Two of these tyres drive and steer a 320 g toy robot on desks and hard floors; 40,000 a year. Each needs good grip, and it must turn with its hub without adhesive.

The hub is a small plastic spool. Counting outward from the inner face of its core, the core is 7.5 mm in diameter from 0 to 2.4. A neck of 5.4 mm leads inward from it, and a nose of 4.2 mm leads outward and ends at 3.4. A fixed wall stands at -2.1, and above the wheel and at its sides there is 10.5 mm of radius. The axle lies 8.5 mm above the floor.

In normal running each tyre carries up to 0.75 N, and up to 22 N when a child leans on the robot. The drive can put about 25 mN m into the axle that both share.

With no adhesive, the tyre has to hold on by its shape and stretch. I mould it in natural rubber, which grips well and stretches over the spool.

The axle height gives 17 mm outside. The tyre is 4.4 mm wide: 2.4 mm over the core and a lip of 1 mm on each side. The lips close round the 5.4 mm neck and the 4.2 mm nose, so the tyre can't walk off sideways when the robot steers. The outer lip ends flush with the hub, and the inner one stays 1.1 mm from the wall.

The inner room is 7.1 mm across on the 7.5 mm core, a stretch of 5.6 % that presses rubber on plastic. On the floor a tyre can pass only about 0.75 × 0.7 × 8.5 = 4.5 mN m before it slides. Under a leaning hand it can pass all 25. Whether the hold on the hub bears that is to be tested.

Edges are rounded by 0.6 mm, so the tyre scrubs round more easily.

CAD program (FreeCAD, mm):

```python
"""Drive tyre. Its inner face lies on z = 0, 1 mm inward of the inner face of the hub's core; z points outward."""

import FreeCAD as App
import Part
from FreeCAD import Vector

TYRE_STRETCH = 0.4
WHEEL_D = 17
WHEEL_W = 4.4
WHEEL_NOSE_D = 4.2
WHEEL_CORE_D, WHEEL_NECK_D, TYRE_LIP = 7.5, 5.4, 1  # the tyre's two lips close round the hub's core

tyre = Part.makeCylinder(WHEEL_D / 2, WHEEL_W)
tyre = tyre.makeFillet(0.6, [e for e in tyre.Edges if isinstance(e.Curve, Part.Circle)])
core = Part.makeCylinder((WHEEL_CORE_D - TYRE_STRETCH) / 2, WHEEL_W - 2 * TYRE_LIP, Vector(0, 0, TYRE_LIP))
tyre = tyre.cut(core)
tyre = tyre.cut(Part.makeCylinder(WHEEL_NECK_D / 2, TYRE_LIP))
tyre = tyre.cut(Part.makeCylinder(WHEEL_NOSE_D / 2, WHEEL_W))

result = tyre.removeSplitter()
Part.show(result)
```
